Inside a small steering servo, one plate must hold a ring gear against turning, carry the lower end of the output shaft and keep an angle sensor in place. Datum: the ring gear's end face, z = 0, front is +z. The gear's axis is at x = 8, the output's at x = -8.

- Ring gear: mouth 17.95 mm, two notches 3 wide and 1.2 deep at ±y, reaction up to 0.14 N m. A 15.4 mm carrier turns in the mouth and passes forward.
- Output: 6.0 mm journal from z = 1.6, the underside of the shaft's 20 mm gear, down to -2.1, side load 16 N, slow swings.
- Sensor: 11 mm wide, y from -5.5 to 6.5, top at z = -2.4, standing on a deck at -4.5.
- Cap: 4.2 mm bosses at (0.5, ±8.5) reach down to z = 0.2, with 2 mm screws below them; its ribs end at z = 1.45 and hold the plate down.

The housing leaves an oval of radius 10.45 about both axes. We need 100,000 a year.

Three jobs at three heights call for a moulding, and ABS is enough: 16 N on a 6 × 3.0 mm bearing, which is what the chamfers leave, is 0.9 MPa.

The base is an oval plate, 1.4 mm thick, with 0.1 mm to the housing. A 15.8 mm opening clears the carrier by 0.2 mm. Around it a rim, 17.75 mm across, centres the plate in the ring's mouth, and two lugs 2.8 mm wide enter the notches. At a radius of about 9.4 mm, 0.14 N m puts 7.4 N on each.

The output's collar reaches both above and below the plate, from z = -2.2 to 1.5, because 1.4 mm of plate alone would be a short bearing for a shaft with a side load.

Three walls reach down almost to the deck. Those beside the sensor leave about 0.05 mm, since play there becomes steering error. Notches 4.4 mm wide make room for the cap's bosses and screws.

CAD program (build123d, mm):

```python
"""Gear plate."""

import math
from build123d import *

PITCH = 8
LUG_R = 3.8
HALF = PITCH + LUG_R
DRAFT = 0.6
WALL = 1.4
RIB = 1.2
PLAY = 0.1  # a side, in running fits and registers
LEAD = 0.3  # lead-in chamfers
GATE_WELL = 0.6
BOSS_D = 4.2
CAN_L = 25
RING_H = 10.7
RING_MOUTH_D = 17.95
KEY_W = 3
KEY_H = 1.2
CARRIER_D = 15.4
CAN_GAP = 1.9
RELIEF_TOP = WALL + CAN_GAP
OUTPUT_X, SERVO_MOTOR_X = -PITCH, PITCH
SERVO_WALL = 1.25
DECK_Z = 34.5
SERVO_FACE_Z = RELIEF_TOP + CAN_L
PLATE_Z, PLATE_T, PLATE_INSET = SERVO_FACE_Z + RING_H, 1.4, SERVO_WALL + 0.2
SPUR_Z = 40.6
LOWER_JOURNAL_D = 6
SERVO_SCREW_X = 0.5
SERVO_SCREW_Y = 8.5
SENSOR_W = 11
SENSOR_L = 12
SENSOR_T = 2.1
SENSOR_END_Y = SENSOR_L - SENSOR_W / 2
ADD, CUT, KEEP = Mode.ADD, Mode.SUBTRACT, Mode.INTERSECT
SIDES = (-1, 1)


def disc(d, x=0, y=0):
    with BuildSketch() as sketch:
        with Locations((x, y)):
            Circle(d / 2)
    return sketch.sketch


def rect(w, h, x=0, y=0, r=0):
    with BuildSketch() as sketch:
        with Locations((x, y)):
            RectangleRounded(w, h, r) if r else Rectangle(w, h)
    return sketch.sketch


def span(x0, x1, y0, y1):
    return rect(abs(x1 - x0), abs(y1 - y0), (x0 + x1) / 2, (y0 + y1) / 2)


def stadium(length, width, x=0, y=0, turn=0):
    with BuildSketch() as sketch:
        with Locations((x, y)):
            SlotOverall(length, width, rotation=turn)
    return sketch.sketch


def polygon(*points):
    clockwise = sum(a[0] * b[1] - a[1] * b[0] for a, b in zip(points, points[1:] + points[:1])) < 0
    with BuildSketch() as sketch:
        Polygon(*(points[::-1] if clockwise else points), align=None)
    return sketch.sketch


def straight(sketch, z0, z1, mode=ADD):
    """Extrudes the sketch from z0 to z1."""
    return extrude(Pos(0, 0, z0) * sketch, abs(z1 - z0), dir=(0, 0, z1 - z0), mode=mode)


def drafted(sketch, z0, z1, mode=ADD, angle=DRAFT):
    """Extrudes the sketch from z0 to z1, with sides that lean in toward z1."""
    with BuildPart() as prism:
        extrude([f if f.normal_at().Z > 0 else -f for f in sketch.faces()], abs(z1 - z0), taper=angle)
        if z1 < z0:
            mirror(about=Plane.XY, mode=Mode.REPLACE)
    return add(prism.part.moved(Pos(0, 0, z0)), mode=mode)


def turned(profile, x=0, y=0, mode=ADD, place=Location()):
    """Revolves (radius, z) points about an upright axis; the ends close on the axis."""
    with BuildPart() as body:
        revolve(Plane.XZ * polygon((0, profile[0][1]), *profile, (0, profile[-1][1])), Axis.Z)
    return add(body.part.moved(place * Pos(x, y, 0)), mode=mode)


def taper(length):
    """What the draft takes off a side; short pins and holes go without."""
    return abs(length) * math.tan(math.radians(DRAFT)) * (abs(length) > 3.5)


def pin(d, z0, z1, x=0, y=0, lead=LEAD):
    """A pin, d at its root, with a chamfer at its end z1."""
    r = d / 2 - taper(z1 - z0)
    turned([(d / 2, z0), (r, z1 - math.copysign(lead, z1 - z0)), (r - lead, z1)], x, y)


def bearing(d, z0, z1, x=0, y=0):
    """A drafted bore for such a pin, with a chamfer at its mouth z0."""
    turned([(d / 2 + PLAY + LEAD, z0), (d / 2 + PLAY, z0 + math.copysign(LEAD, z1 - z0)), (d / 2 + PLAY - taper(z1 - z0), z1)], x, y, CUT)


def ring_keys(x, z):
    """Two lugs under a face at z that hold the ring gear against turning."""
    for side in SIDES:
        straight(span(x - KEY_W / 2 + PLAY, x + KEY_W / 2 - PLAY, side * (RING_MOUTH_D / 2 - 0.4), side * (HALF - WALL - PLAY)), z, z - KEY_H + PLAY)


def oval(inset=0):
    return stadium(2 * (PITCH + HALF - inset), 2 * (HALF - inset))


SENSOR_TOP = DECK_Z + SENSOR_T

collar, boss, deck = SPUR_Z - PLAY - PLATE_Z, SENSOR_TOP + 0.2 - PLATE_Z, DECK_Z + 0.05 - PLATE_Z
side_x = SENSOR_W / 2 + 0.02
with BuildPart() as part:
    straight(oval(PLATE_INSET), 0, PLATE_T)
    pin(RING_MOUTH_D - 2 * PLAY, 0, PLAY - KEY_H, SERVO_MOTOR_X)
    ring_keys(SERVO_MOTOR_X, 0)
    straight(oval(PLATE_INSET), -KEY_H, PLATE_T, KEEP)
    straight(disc(CARRIER_D + 0.4, SERVO_MOTOR_X), -KEY_H, PLATE_T, CUT)
    straight(rect(2 * GATE_WELL, 2 * HALF, OUTPUT_X - HALF + PLATE_INSET), 0, PLATE_T, CUT)  # flat for the gate
    straight(disc(LOWER_JOURNAL_D + 2.6, OUTPUT_X), boss, collar)
    bearing(LOWER_JOURNAL_D, collar, boss, OUTPUT_X)
    for side in SIDES:
        straight(stadium(3 * BOSS_D, BOSS_D + 2 * PLAY, SERVO_SCREW_X, side * (SERVO_SCREW_Y + BOSS_D - PLAY), 90), 0, PLATE_T, CUT)
    # walls that keep the sensor from turning, and end 0.05 above the level of the deck
    for wall in (span(-side_x - RIB, -side_x, -4, SENSOR_END_Y), span(side_x, side_x + RIB, 4.3, SERVO_SCREW_Y - BOSS_D / 2), span(-3, 3, -side_x - 0.2 - RIB, -side_x - 0.2)):
        drafted(Pos(OUTPUT_X, 0) * wall, 0, deck)

result = part.part
```
